This is the face of a tin robot: the front half of a hollow head that meets a back half at a flat seam. Sizes in mm: up from the head's underside, forward from the seam.

- Back half: 0.3 sheet, rim 29.6 wide and 25 high outside, corners cut at 45 degrees by 2.2 at the top and 1.6 at the bottom, edges rounded by 2. The halves must centre on each other by themselves.
- Body: the head stands in an opening 21.6 wide that reaches 10.1 forward. A slanting, lacquered tongue, 10.6 wide and 0.3 thick, points back from its front edge, 2.25 below the head's underside, and has to hold the head down.
- Ear caps, 11 across, sit on both sides, centred on the seam at height 12. Each sends a tab, 2.7 wide and 0.3 thick, into this half at 5.5 forward.
- The aerial's 0.4 wire hooks into the right side at height 13.6, 3 forward.
- The eyes, nose and mouth should stand out in relief.
- Coated after forming; 50,000 a year.

Relief and round edges in one skin call for a drawn shell: 0.3 mm DC01, drawn 14.3 mm deep with its lap, embossed, trimmed and pierced, then tinned and lacquered.

To centre the halves, the rim flares, by 0.4 mm at the seam and 0.6 mm at its edge, and runs 0.7 mm past the seam, over the back half. The lap goes all round but for the neck, which has to fit the body's opening.

The neck is 21.4 mm wide and 4.2 mm long, formed in one with the shell. Its front wall has a 10.8 x 0.4 mm slot, so the body's tongue locks the head as the body closes. The ear caps' tabs get 3 x 0.8 mm slots, and the aerial a 0.6 mm hole.

The front edges are broadly bevelled over the last 6 mm of depth, which gives the square head its character. The relief stays shallow for thin sheet: eyes 0.8 mm, nose 0.9 mm, and a bead round the mouth of 0.35 mm.

The model, in build123d:

```python
"""Head front. x runs toward the head's left, y up from its underside, z forward from the seam."""

import functools
from math import sqrt
from build123d import *

TIN = 0.3  # tinplate of the shells
TIN_BEND = 0.15  # inside radius of a tinplate tab
EDGE_R = 2  # edges of the drawn shells
SKIRT = 5  # how far a drawn form runs on past its rim
SLOT_PLAY = 0.1  # on each side of a tab
HEAD_ROWS = [(0, 12.8, 2, 23, 1, 0.4), (7.6, 12.8, 2, 22.8, 2, 0.4), (11.6, 11, 2.2, 20.4, 0.8, 0.4)]
HEAD_BACK_ROWS = [HEAD_ROWS[0], (10.4, 12.8, 2, 23, 1, 0.4), (11.6, 11.8, 2.2, 22, 0.6, 0.4)]
HEAD_W, HEAD_H, HEAD_D = HEAD_ROWS[0][1] + EDGE_R, HEAD_ROWS[0][3] + EDGE_R, HEAD_ROWS[-1][0] + EDGE_R
LAP_L = 0.7
FLARE_H = 1.2
NECK_W, NECK_D, NECK_L, NECK_R = 10.7, 10, 4.2, 1.2  # half width, half depth, length, edge radius
TONGUE_W = 10.6
NECK_SLOT_Y, NECK_SLOT_H = -2.25, 0.4  # the slanting, lacquered tongue fills it
EYE_X, EYE_Y, EYE_D, EYE_RISE = 6.8, 15.6, 8.2, 0.8
NOSE_Y, NOSE_W, NOSE_H, NOSE_RISE = 9.6, 6, 5, 0.9
MOUTH = dict(at=(0, 5.6), size=(18.6, 2.8), corner=1, radius=0.9, rise=0.35)
EAR_Y = 12
EAR_D = 11
TAIL_Y = 3
TAIL_END = 13.6


def faceted(rows):
    """A solid of flat faces through eight-cornered rows."""
    rings = [[(w, y0 + b, z), (w, y1 - c, z), (w - c, y1, z), (c - w, y1, z), (-w, y1 - c, z), (-w, y0 + b, z), (b - w, y0, z), (w - b, y0, z)] for z, w, y0, y1, c, b in rows]
    sides = [[p[i - 1], p[i], q[i], q[i - 1]] for p, q in zip(rings, rings[1:]) for i in range(8)]
    return Solid(Shell([Face(Wire.make_polygon(ring)) for ring in (rings[0], rings[-1], *sides)])).fix().clean()


def drawn_form(rows, inset):
    """The form of a drawn shell, `inset` under its outer face; its walls run on below the rim at z = 0."""
    past = SKIRT / rows[1][0]
    below = tuple(a + (a - b) * past for a, b in zip(rows[0], rows[1]))
    return offset(faceted([below, *rows[1:]]), EDGE_R - inset, kind=Kind.ARC, mode=Mode.PRIVATE).solid()


def ridge(face, inset, at, size, corner, radius, rise, floor=0):
    """A round bead that frames a panel on the face at height `face`; the panel is raised by `floor`."""
    panel = Face(Wire.make_rect(*size, Plane((*at, face + rise - radius))))
    panel = panel.fillet_2d(corner, panel.vertices())
    path = panel.outer_wire()
    bead = Solid.sweep(Face(Wire.make_circle(radius - inset, Plane(path @ 0, z_dir=path % 0))), path)
    return bead + Solid.extrude(panel, (0, 0, radius - rise + floor - inset)) if floor else bead


EAR_SLOT = (3, 0.8)
EAR_SLOT_Z = EAR_D / 2 + TIN_BEND - EAR_SLOT[1] / 2
TAIL_HOLE_D = 0.6


def flare_form(inset):
    """The cone on the front half's rim; at the seam it stands one sheet and 0.1 of play off the wall."""
    _, w, bottom, top, corner, heel = HEAD_ROWS[0]
    grown = lambda z, out: (z, w + out, bottom - out, top + out, corner + out * (2 - sqrt(2)), heel + out * (2 - sqrt(2)))
    return drawn_form([grown(0, TIN + 0.05), grown(FLARE_H, 0.05)], inset)


def head_trim(front):
    """What the trimming leaves of a drawn half: the lap runs all round but for the neck."""
    with BuildPart() as kept:
        with Locations((0, -NECK_L, -LAP_L if front else 0)):
            Box(4 * HEAD_W, 2 * HEAD_H, 2 * HEAD_D, align=(Align.CENTER, Align.MIN, Align.MIN))
        Box(2 * (NECK_W + TIN), 3 * NECK_L, 2 * LAP_L, align=(Align.CENTER, Align.CENTER, Align.MAX), mode=Mode.SUBTRACT)
    return kept.part


@functools.cache
def head_form(front, inset):
    with BuildPart() as form:
        add(drawn_form(HEAD_ROWS if front else HEAD_BACK_ROWS, inset))
        with BuildPart() as neck:
            with Locations((0, -NECK_L - SKIRT + inset, -SKIRT + inset)):
                Box(2 * (NECK_W - inset), NECK_L + 3 * SKIRT, NECK_D + SKIRT - 2 * inset, align=(Align.CENTER, Align.MIN, Align.MIN))
            fillet(neck.edges().filter_by(Axis.Y).group_by(Axis.Z)[-1], NECK_R - inset)
        if front:
            add(flare_form(inset))
            with BuildPart(mode=Mode.PRIVATE) as eye:
                with BuildSketch(Plane.XZ):
                    with BuildLine():
                        rim = (EYE_D / 2 - 0.6 - inset / 4, EYE_RISE / 2)
                        Polyline((0, EYE_RISE), (0, 0), (EYE_D / 2 - inset / 4, 0), rim)
                        TangentArc((0, EYE_RISE), rim, tangent=(1, 0))
                    make_face()
                revolve(axis=Axis.Z)
            with Locations(*[(x, EYE_Y, HEAD_D - inset) for x in (EYE_X, -EYE_X)]):
                add(eye.part)
            with BuildSketch(Plane.XY.offset(HEAD_D - inset)):  # nose
                Polygon((-NOSE_W / 2, NOSE_Y), (NOSE_W / 2, NOSE_Y), (0, NOSE_Y + NOSE_H), align=None)
            with BuildSketch(Plane.XY.offset(HEAD_D - inset + NOSE_RISE)):
                Polygon((-NOSE_W / 12, NOSE_Y + NOSE_H / 4), (NOSE_W / 12, NOSE_Y + NOSE_H / 4), (0, NOSE_Y + NOSE_H / 2.4), align=None)
            loft(ruled=True)
            add(ridge(HEAD_D, inset, **MOUTH))
    return form.part


front = True

with BuildPart() as half:
    add(head_form(front, 0))
    add(head_form(front, TIN), mode=Mode.SUBTRACT)
    add(head_trim(front), mode=Mode.INTERSECT)
    with BuildSketch():  # slot for the torso's tongue
        with Locations((0, NECK_SLOT_Y)):
            Rectangle(TONGUE_W + 2 * SLOT_PLAY, NECK_SLOT_H)
    extrude(amount=HEAD_D, mode=Mode.SUBTRACT)
    with BuildSketch(Plane.YZ):  # slots for the ear caps
        with Locations((EAR_Y, EAR_SLOT_Z)):
            Rectangle(*EAR_SLOT)
    extrude(amount=2 * HEAD_W, both=True, mode=Mode.SUBTRACT)
    with BuildSketch(Plane.YZ):  # hole for the antenna's hook
        with Locations((TAIL_END, TAIL_Y)):
            Circle(TAIL_HOLE_D / 2)
    extrude(amount=-2 * HEAD_W, mode=Mode.SUBTRACT)

result = half.part
```
